A switch's toggle spring is squeezed between two 8 mm pins, and this guide runs through the spring to keep it in line with them while the whole strut swings up to 22° to either side. One pin turns in the mechanism's plates and is the pivot; the other, on a crank, comes as near as 62 mm at dead centre and as far as 75.8 mm at the end of the throw. The spring, 23 mm inside, bears on each pin through a washer of 21 mm bore, a cover wall lies 10.6 mm beyond the pivot's axis, the crank's hub begins 105 mm the other way, and 2,000 guides are needed a year.

The washers only rest on the pins, so without a guide the spring could slip off sideways. The thrust itself goes from washer to pin, and the guide carries little load. A flat strip is enough: 5 mm C45, laser cut and blackened.

It is 20 mm wide. Across its corners that makes 20.6 mm, which just passes the washers' 21 mm bore and so centres them.

At the pivot a reamed hole, 0.03 mm under size, grips the pin, so guide and pin swing together and the guide cannot wander along it. The other end is an open fork with an 8.6 mm slot for the crank pin. The slot's floor leaves 1.3 mm below the pin at dead centre, and at 81 mm from the pivot the prongs still reach 1.2 mm past the pin at its farthest.

The two corners at the pivot end are rounded to 6 mm. Left square, they would swing 11.2 mm below the pivot's axis and strike the cover at 10.6 mm.

The part in CadQuery (millimetres):

```python
"""Spring guide."""

import cadquery as cq

SHAFT_Z = 30
CRANK = 54
PIVOT_Z = -86
PIN_D = 8
LINK_T = 5
TIGHT = 0.03
GUIDE_W = 20
GUIDE_L = 81
SLOT_PLAY = 0.3
DEAD_L = SHAFT_Z - CRANK - PIVOT_Z
pin = PIN_D
width = GUIDE_W
length = GUIDE_L
dead_l = DEAD_L
thickness = LINK_T
slot_w = pin + 2 * SLOT_PLAY

body = (
    cq.Workplane("XY")
    .center(0, (length - pin) / 2)
    .rect(width, length + pin)
    .extrude(thickness)
    .edges("|Z")
    .edges("<Y")
    .fillet(0.3 * width)
)
pin_hole = cq.Workplane("XY").circle((pin - TIGHT) / 2).extrude(thickness)
slot = (
    cq.Workplane("XY")
    .center(0, length)
    .slot2D(2 * (length - dead_l + 1) + slot_w, slot_w, 90)
    .extrude(thickness)
)

result = body.cut(pin_hole).cut(slot)
```
